Cover and carry the right wheel arm of a robot vacuum. Coordinates: outboard from the centre plane, behind the pivot axis, up from the floor.

- Pivot: 27 up. Journals 27.1 diameter at 80 to 82 outboard, 8 diameter at 121.9 to 124.6, outboard of a thrust collar of 12 diameter at 121 to 121.9. The arm enters from below; another part closes the pivots.
- Arm: 103 to 121 outboard, radius 14 round pivot and axle, plus a lug 18.6 behind the axle.
- Axle: 47.8 behind, 31 up at the top of its travel; it swings down 18°. Tyre: 62 diameter, 83.5 to 101.5 outboard.
- A horn on the arm, 117.5 outboard, holds a spring 53.7 up. The spring pulls 6 N rearward to an eye 55.8 behind.
- A finger on the horn, 2.4 diameter, lies 111.5 to 116 outboard, 5.2 ahead and 50.7 up at the top of the travel. A KW11 microswitch senses it, centred 101.2 outboard, 12 behind.
- Chassis posts, 19 up: (76.4, 47), (93, 85.6), (100, -22.6).
- Chassis opening: 82 to 122.3 outboard, from 17 ahead to 67.3 behind; inboard of 103.5 it runs to 80 behind. It is wider at the journals: from 78.5 outboard within 14.4 of the pivot axis, and to 124.15 within 4.4. The pad round it is 12 up.
- Ceiling: 66 up.

Worst wheel load 17 N. 50,000 a year.

The wheel's load should go straight into the housing, so the upper stop is a rib under the roof, directly over the axle. The tyre runs about 21 mm inboard of that rib. With 17 N this makes a couple of 350 N mm, which the journals, 42 mm apart, take with about 8 N each.

The housing is a hood of 1.6 mm ABS, thinning to 1.1 mm on the slope at its front, moulded in one piece. It is low over the arm and round over the wheel, with 1.2 mm above the tyre. Its top is 64.8 up, under the ceiling. The journal slots open downward, so the arm goes in from below, and their sides lean 3° for the mould.

The horn passes through a slot in the roof, whose rear end stops the arm at 18°. The spring's eye stands on a stem 2.2 thick: 6 N × 4.7 mm / 3.9 mm³ = 7 MPa even without its brace. A peg and a screw boss hold the switch. Three ears with gussets sit on the posts.

The part in build123d (millimetres):

```python
"""Right wheel housing, drawn as the left one and mirrored, so that outboard is -x. y runs rearward from 17 behind the pivot axis, and z up from the floor."""

import functools
import math
from build123d import *

wall, thin, draft_angle = 2, 1.6, 0.55
shut_angle = 3  # the lean of edges along which the mould's halves shut on each other
corner_r = 0.8
pilot = 2.1
through = 2.9
small_pilot = 1.75
pad_top = 12
seam = 25
axle_z = 31
pivot_y = -17
pivot_z = 27
arm_x = 103
arm_r = 14
arm_drop = 18
fine = 0.5
coarse = 0.6
pinion_teeth, cluster_teeth, output_teeth = 12, 34, 33
stage = fine * (pinion_teeth + cluster_teeth) / 2
arm_length = 3 * stage + coarse * (pinion_teeth + output_teeth) / 2
arm_rise = math.degrees(math.asin((axle_z - pivot_z) / arm_length))
axle_y = pivot_y + arm_length * math.cos(math.radians(arm_rise))
horn_at = (-2, 27)
horn_z = 14.5
eye_d = 2
opening_x, opening_rear, opening_step, opening_front = (82, 103.5, 122.3), 63, 50.3, -34
ear_z, housing_ears = 19, [(76.4, 30), (93, 68.6), (100, -39.6)]
arm_roof = 47.4
wheel_spring_length = 58
lift_at = (101.2, -5)
lift_hole = 4.75
LOW = (Align.CENTER, Align.CENTER, Align.MIN)


def polar(r, angle, at=(0, 0)):
    return (at[0] + r * math.cos(math.radians(angle)), at[1] + r * math.sin(math.radians(angle)))


def outline(*corners):
    """A polygon; a corner's third number is its radius."""
    with BuildSketch() as s:
        Polygon(*[c[:2] for c in corners], align=None)
        for x, y, *radius in corners:
            if any(radius):
                fillet(s.vertices().sort_by_distance((x, y, 0))[0], radius[0])
    return s.sketch


def oblong(x0, x1, y0, y1, radius=0):
    with BuildSketch() as s:
        with Locations(((x0 + x1) / 2, (y0 + y1) / 2)):
            Rectangle(abs(x1 - x0), abs(y1 - y0))
        if radius:
            fillet(s.vertices(), radius)
    return s.sketch


def prism(sketch, z0, z1, mode=Mode.ADD, lean=draft_angle, edge=0):
    """The sketch, true at z0, drawn up or down to z1 with draft: it narrows on the way. edge: the radius round its far end."""
    solids = []
    for face in sketch.faces():
        with BuildPart() as p:
            extrude(face, abs(z1 - z0), dir=(0, 0, 1))
            if lean and abs(z1 - z0) > 2.5:
                draft(p.faces().filter_by(lambda f: abs(f.normal_at().Z) < 0.5), Plane.XY, lean)
            if edge:
                fillet(p.edges().group_by(Axis.Z)[-1], edge)
            if z1 < z0:
                mirror(about=Plane.XY, mode=Mode.REPLACE)
        solids.append(Pos(0, 0, z0) * p.solid())
    return add(solids, mode=mode)


def posts(places, d, z0, z1, mode=Mode.ADD, lean=draft_angle):
    """Round bosses, d across at z0 and narrowing toward z1."""
    tip = d - 2 * abs(z1 - z0) * math.tan(math.radians(lean))
    with Locations(*[(x, y, min(z0, z1)) for x, y in places]):
        if lean and abs(z1 - z0) > 2.5:
            Cone(*((d / 2, tip / 2) if z1 > z0 else (tip / 2, d / 2)), abs(z1 - z0), align=LOW, mode=mode)
        else:
            Cylinder(d / 2, abs(z1 - z0), align=LOW, mode=mode)


def holes(places, d, z0, z1, lean=0):
    posts(places, d, z0, z1, Mode.SUBTRACT, lean)


def pilots(places, mouth, end, d=pilot):
    """Cored holes for tapping screws, with a lead-in at the mouth."""
    holes(places, d + 0.05, mouth, end, draft_angle)
    holes(places, d + 0.6, mouth, mouth + math.copysign(0.5, end - mouth))


def block(x0, x1, y0, y1, z0, z1, mode=Mode.ADD, lean=draft_angle):
    return prism(oblong(x0, x1, y0, y1), z0, z1, mode, lean)


def across(sketch, x0, x1, mode=Mode.ADD):
    """A side profile (y, z) drawn from x0 to x1."""
    return extrude(Plane.YZ.offset(x0) * sketch, x1 - x0, dir=(1, 0, 0), mode=mode)


def along(sketch, y0, y1, mode=Mode.ADD):
    """A front profile (x, z) drawn from y0 to y1."""
    return extrude(Plane.XZ.offset(-y0) * sketch, y1 - y0, dir=(0, 1, 0), mode=mode)


def creases(part, way):
    """The sharp edges of a part: 1 for those that stand out, -1 for those that lie in its inside corners."""
    sides = {}
    for face in part.faces():
        for edge in face.edges():
            sides.setdefault(edge, []).append((face, edge))
    found = ShapeList()
    for (first, edge), (second, _) in (two for two in sides.values() if len(two) == 2):
        at = edge @ 0.5
        if way * first.normal_at(at).cross(second.normal_at(at)).dot(edge % 0.5) > 0.3:
            found.append(edge)
    return found


def ridges(part):
    return creases(part, 1)


def valleys(part):
    return creases(part, -1)


horn_edge = [(horn_at[0] + 4, arm_r - 1.5), (horn_at[0] + 0.6, horn_at[1] - 4)]


@functools.cache
def housing_body(more):
    """The wheel housing's inside, grown by more."""
    (a, b, c), foot, hood = opening_x, pad_top - (more < thin), 34
    with BuildSketch() as side:
        with Locations((axle_y, axle_z - 1.8)):
            Circle(hood + more)
        add(oblong(-10, 80, 0, axle_z))
    roof = outline((-45, 0), (-45, 28 + 1.4 * more), (-26, arm_roof + more, 3 + more), (80, arm_roof + more), (80, 0))
    with BuildPart() as p:
        for profile, x, y0, y1 in ((roof, c, opening_front, opening_step), (side.sketch, b, 0, opening_rear)):  # over the arm, and over the wheel
            with BuildPart() as room:
                prism(oblong(a - more, x + more, y0 - more, y1 + more, 1.5 + more), foot, 70)
                across(profile, 70, 130, Mode.INTERSECT)
                fillet(ridges(room.part).filter_by(lambda e: e.center().Z > seam), corner_r + more)
        fillet(valleys(p.part), corner_r)
    return p.part


def trunnion_slots(mode=Mode.SUBTRACT):
    for r, x0, x1 in ((13.75, 77, 83), (4.15, 121.5, 127)):
        half, rise = polar(r, shut_angle)
        foot = half + (pivot_z + rise - 5) * math.tan(math.radians(shut_angle))
        with BuildSketch() as slot:
            with Locations((pivot_y, pivot_z)):
                Circle(r)
            add(outline((pivot_y - half, pivot_z + rise), (pivot_y - foot, 5), (pivot_y + foot, 5), (pivot_y + half, pivot_z + rise)))
        across(slot.sketch, x0, x1, mode)


def on_arm(place, drop=0):
    """Where a point of the arm's plan lies in y and z, with the arm dropped so far."""
    return polar(math.hypot(*place), arm_rise - drop + math.degrees(math.atan2(place[1], place[0])), (pivot_y, pivot_z))


spring_x = arm_x + horn_z
horn_y, spring_z = on_arm(horn_at)
wheel_spring_start = horn_y + eye_d / 2
anchor_y = wheel_spring_start + wheel_spring_length + eye_d / 2
lift_screw, lift_peg = ((lift_at[0] + side * lift_hole, lift_at[1]) for side in (-1, 1))


def horn_slot(mode=Mode.SUBTRACT):
    """The slot in the housing's roof; its rear end is the arm's lower stop, and the horn's finger comes in through its bay."""
    (y0, z0), (y1, z1) = (on_arm(corner, arm_drop) for corner in horn_edge)
    end = y0 + (y1 - y0) * (arm_roof - z0) / (z1 - z0)
    block(spring_x - 2, spring_x + 2, horn_y - 7, end, arm_roof + thin, 42, mode)
    block(spring_x - 6.6, spring_x, horn_y - 3, horn_y + 1, arm_roof + thin, 42, mode)


def anchor_window(mode=Mode.SUBTRACT):
    """The core comes through it to form the underside of the spring's eye."""
    with BuildPart() as window:
        block(spring_x - 2.9, spring_x + 2.9, anchor_y - 2.9, anchor_y + 4, arm_roof - 1, spring_z - 1, lean=shut_angle)
        block(spring_x - 3, spring_x + 3, anchor_y - 3, anchor_y + 3.2, arm_roof - 1, spring_z - 1, Mode.INTERSECT, 0)
    add(window.part, mode=mode)


@functools.cache
def make_left_wheel_housing():
    roof = arm_roof + thin
    with BuildPart() as ear:  # between two gussets, with x toward the housing's wall
        prism(outline((-3.2, -4.9, 0.8), (5, -4.9), (5, 4.9), (-3.2, 4.9, 0.8)), ear_z, ear_z + wall)
        with BuildPart():
            for y in (-4.1, 4.1):
                block(-3.2, 5.2, y - 0.7, y + 0.7, ear_z + 1, ear_z + 14)
            along(outline((-2.6, ear_z + 1), (-2.6, ear_z + wall + 0.6), (4, ear_z + 13), (5, ear_z + 13), (5, ear_z + 1)), -6, 6, Mode.INTERSECT)
    with BuildPart() as p:
        add(housing_body(thin))
        add([Pos(*at) * Rot(0, 0, turn) * ear.part for at, turn in zip(housing_ears, (0, -90, 90))])
        # Eye for the spring, on a braced stem
        block(spring_x - 2.4, spring_x + 2.4, anchor_y + 3.2, anchor_y + 5.4, roof - 0.5, spring_z + 1)
        prism(outline((spring_x - 2.3, anchor_y - 2.3, 2.2), (spring_x + 2.3, anchor_y - 2.3, 2.2), (spring_x + 2.3, anchor_y + 4), (spring_x - 2.3, anchor_y + 4)), spring_z - 1, spring_z + 1)
        with BuildPart():
            block(spring_x - 0.7, spring_x + 0.7, anchor_y + 4, anchor_y + 12, roof - 0.5, spring_z + 1)
            across(outline((anchor_y + 5, roof - 1), (anchor_y + 11, roof - 1), (anchor_y + 5, spring_z + 1)), spring_x - 1, spring_x + 1, Mode.INTERSECT)
        holes([(spring_x, anchor_y)], eye_d, spring_z - 1, spring_z + 1)
        add(housing_body(0), mode=Mode.SUBTRACT)
        anchor_window()
        block(opening_x[1] + 2, opening_x[2] + 0.5, axle_y - 0.8, axle_y + 0.8, arm_roof + 0.5, axle_z + arm_r + 0.12)  # the arm's upper stop
        trunnion_slots()
        block(arm_x - 5.2, arm_x - 0.2, pivot_y + 11, pivot_y + 15, arm_roof + 0.5, 36.5)  # takes the arm's thrust inboard
        horn_slot()
        holes(housing_ears, through, ear_z, ear_z + wall)
        # Peg and screw boss for the lift switch
        posts([lift_peg], 2.3, roof, roof + 4)
        posts([lift_screw], 4.7, arm_roof + 0.5, roof - 7)
        pilots([lift_screw], roof, roof - 7, small_pilot)
    return p.part


@functools.cache
def make_right_wheel_housing():
    with BuildPart() as p:
        add(make_left_wheel_housing())
        mirror(about=Plane.YZ, mode=Mode.REPLACE)
    return p.part


result = make_right_wheel_housing()
```
